- Needed: 40,000 a year, the same piece for left and right.
- It holds the upright swivel bearings of a robotic mower's caster in a chassis arm that is not level.
- Datum: the vertical swivel axis; heights from the ground.
- Arm: a box, open at the top. The plane of its rim crosses the axis at 128 mm and falls 4° toward the nose. Two bosses, 8 mm across at the top and flush with the rim, have pilot holes for 4.2 mm screws, 20 mm ahead of and behind the axis, along that plane. Its floor, about 106 to 109 mm high, has a 28.2 mm hole.
- Two ball bearings, 8 x 22 x 7 mm: the lower one's underside at 114 mm, the upper one's top at 148 mm. A 20 mm spacer lies between the inner rings.
- Load: 118 N upward, 22 mm beside the axis.
- Wet clippings from below.

The axis must be upright although the arm leans, so the lean goes into the flange: it sits at 4° on a vertical tube.

- The bearing centres are 27 mm apart. The load's moment, 118 x 22 = 2.6 N m, presses each bearing sideways with 96 N.
- Glass-filled nylon keeps the seats stiff at that load. The walls round them are about 2.7 mm.
- A moulded bore varies, so each seat is 22.25 mm at its mouth, and twelve small ribs, standing 0.12 mm into the bearing's outline, do the gripping.
- The tube goes on 7 mm below the lower bearing. This shelters the bearing, and the end enters the hole in the arm's floor with a little play, which limits how far the sleeve can tilt if the flange gives. The bore of this end is 23.4 mm at the foot and narrows to 22.91 mm below the seat, whose lead-in is 22.85 mm wide, so the mould's core comes out downward. From 23.2 mm it would narrow to 22.71 mm: an undercut of 0.07 mm a side, on which the core would catch.
- The flange is a 3 mm diamond, just large enough for its two screws. Their holes are 5 mm, because they run upright while the screws lean.

The model, in CadQuery:

```python
"""Caster sleeve. Holds the stem upright in the leaning arm."""

import math
import cadquery as cq

AXLE_Z = 122.5
RAKE = 4  # degrees by which the chassis leans nose down
SIDES = (1, -1)  # behind the axis, ahead of it; the nose points to -y
WALL = 3
DRAFT = 1
CLEAR = {2.9: 3.3, 3.5: 4, 4.2: 4.8}
JOINT_Z = 30
SWIVEL = (169, -352)
ROD_BEND = 12
CRANK_Z = 99
SLEEVE_FOOT, SLEEVE_TOP, SLEEVE_D, SLEEVE_EAR = 107, 148, 28, 20
STEM_SHOULDER = CRANK_Z + ROD_BEND + 3  # the lower bearing stands on it
BEARING, BEARING_SEAT, CRUSH = (8, 22, 7), 22.25, 0.12  # 608-2RS; the mouth of its seat, and how far it flattens the ribs there


def slope(angle):
    return math.tan(math.radians(angle))


def peg(d, z0, z1, draft=DRAFT):
    """A boss or a hole: d across at z0, narrowing toward z1."""
    height = abs(z1 - z0)
    cone = cq.Solid.makeCone(d / 2, d / 2 - height * slope(draft), height, cq.Vector(0, 0, z0), cq.Vector(0, 0, z1 - z0))
    return cq.Workplane(obj=cone)


def bearing_seat(mouth, way):
    """The seat of a pressed bearing, with its lead-in."""
    return peg(BEARING_SEAT, mouth, mouth + way * BEARING[2], 0.6).union(peg(BEARING_SEAT + 0.6, mouth, mouth + way * 1.2, 15))


def crush_ribs(mouth, way):
    """They grip the bearing, however the moulded seat scatters."""
    return (
        cq.Workplane("XY", origin=(0, 0, mouth + way * 1.4))
        .polarArray(BEARING[1] / 2 - CRUSH + 0.8, 0, 360, 12)
        .circle(1.6 / 2)
        .extrude(way * (BEARING[2] + 0.5 - 1.4))
    )


# where the swivel axis crosses the top of the arm
level = AXLE_Z + SWIVEL[1] * slope(RAKE) + JOINT_Z / math.cos(math.radians(RAKE))
low = STEM_SHOULDER

flange = (
    cq.Workplane("XY")
    .polyline([(0, SLEEVE_EAR + 9), (20, 0), (0, -SLEEVE_EAR - 9), (-20, 0)])
    .close()
    .offset2D(1, "intersection")
    .extrude(WALL)
    .edges("|Z and (>X or <X)")
    .fillet(14 + 1)
    .edges("|Z and (>Y or <Y)")
    .fillet(5 + 1)
    .rotate((0, 0, 0), (1, 0, 0), RAKE)
    .translate((0, 0, level))
)
screw_holes = (
    cq.Workplane("XY", origin=(0, 0, level))
    .pushPoints([(0, s * SLEEVE_EAR * math.cos(math.radians(RAKE))) for s in SIDES])
    .circle((CLEAR[4.2] + 0.2) / 2)
    .extrude(10, both=True)
)

sleeve = (
    peg(SLEEVE_D + 0.3, level + 1.5, SLEEVE_FOOT)
    .union(peg(SLEEVE_D + 0.3, level + 1.5, SLEEVE_TOP))
    .union(flange)
    .cut(screw_holes)
    .cut(bearing_seat(low, 1))
    .cut(bearing_seat(SLEEVE_TOP, -1))
    .cut(peg(BEARING[1] + 1.4, SLEEVE_FOOT, low, 2))  # the foot's bore stays wider than the lead-in, so that the core comes out
    .cut(peg(20, SLEEVE_TOP, SLEEVE_FOOT))
    .union(crush_ribs(low, 1))
    .union(crush_ribs(SLEEVE_TOP, -1))
)

result = sleeve
```
